Under a lifting drone, trays for batteries and cargo hang from carbon cross tubes. Design the one bracket that does it everywhere.

- Datum: the tube's axis. Tube Ø30, with a 3.1 mm hole on top at each bracket.
- Tray: top face 20 mm below the axis, two 4.5 mm holes at 17.5 mm to either side, screws from below.
- Worst load, next to the cargo hook: 0.9 kN down and 0.26 kN along the tube.
- Battery packs stand 37 mm to one side of the axis. The rail that holds them, 10 mm high on the tray, comes within 24 mm of the axis.
- It must not turn or slide on the tube.
- Wet and dusty, -20 to 45 °C. 840 a year.

All the shape is in one outline, so it is laser cut from 8 mm 6061-T6 plate and then only drilled and tapped. At 840 a year that beats milling or casting.

An eye of 19 mm radius surrounds a 30.3 mm bore, which leaves room for glue. The 3.85 mm of metal on each side carries 0.9 kN at about 15 MPa. The bond covers some 750 mm², so the 0.26 kN along the tube is 0.35 MPa on average. It pulls at the foot, 20 mm below the axis, and so also tips the eye with up to 5.2 N m. That adds at most 0.9 MPa at the bottom of the bond: 1.3 MPa in all, which is little for a structural epoxy.

Below, the eye widens to a flat foot, 46 mm long, with two M4 threads 10 mm deep. The 8 mm plate leaves 2 mm beside each thread. The foot reaches 23 mm from the axis, 14 mm clear of the packs but only 1 mm clear of their rail, so it must not grow longer. An M3 locating screw through the top enters the tube's hole and sets the angle while the glue cures.

The part in OpenSCAD (millimetres):

```openscad
// Tray hanger, drawn lying flat: the tube's axis is z, and up is y.

$fn = 192;

LOCATOR = 3;
CROSS_D = 30;
HANGER_PLAY = 0.3;
HANGER_T = 8;
HANGER_R = 19;
HANGER_DROP = 20;
HANGER_HALF = 23;
HANGER_SCREW = 17.5;
PITCH = [[3, 0.5], [4, 0.7], [5, 0.8], [6, 1]];

SHOULDER_Y = -9;
SHOULDER_R = 4;
FOOT_R = 1;
eps = 0.5;

// A tapped hole along +z, with depth of thread. A thread is drilled two pitches deeper.
module tap(d, depth) {
    pitch = lookup(d, PITCH);
    translate([0, 0, -eps]) {
        cylinder(d = d, h = depth + eps);
        cylinder(d = d - pitch, h = depth + eps + 2 * pitch);
    }
}

module hanger_sketch() {
    // Lean of the flank that runs from the shoulder's corner to the eye
    lean = atan2(-SHOULDER_Y, -HANGER_HALF)
         - acos(-HANGER_R / norm([HANGER_HALF, SHOULDER_Y]));
    back = SHOULDER_R * tan(lean / 2);

    difference() {
        hull() {
            circle(HANGER_R);
            for (side = [-1, 1]) {
                translate([side * (HANGER_HALF - FOOT_R), -HANGER_DROP + FOOT_R])
                    circle(FOOT_R);
                translate([side * (HANGER_HALF - SHOULDER_R), SHOULDER_Y - back])
                    circle(SHOULDER_R);
            }
        }
        circle(d = CROSS_D + HANGER_PLAY);
    }
}

module hanger() {
    difference() {
        linear_extrude(HANGER_T) hanger_sketch();

        for (x = [-HANGER_SCREW, HANGER_SCREW])
            translate([x, -HANGER_DROP, HANGER_T / 2])
                rotate([-90, 0, 0]) tap(4, 10);

        translate([0, HANGER_R, HANGER_T / 2])
            rotate([90, 0, 0]) tap(LOCATOR, 4.5);
    }
}

hanger();
```
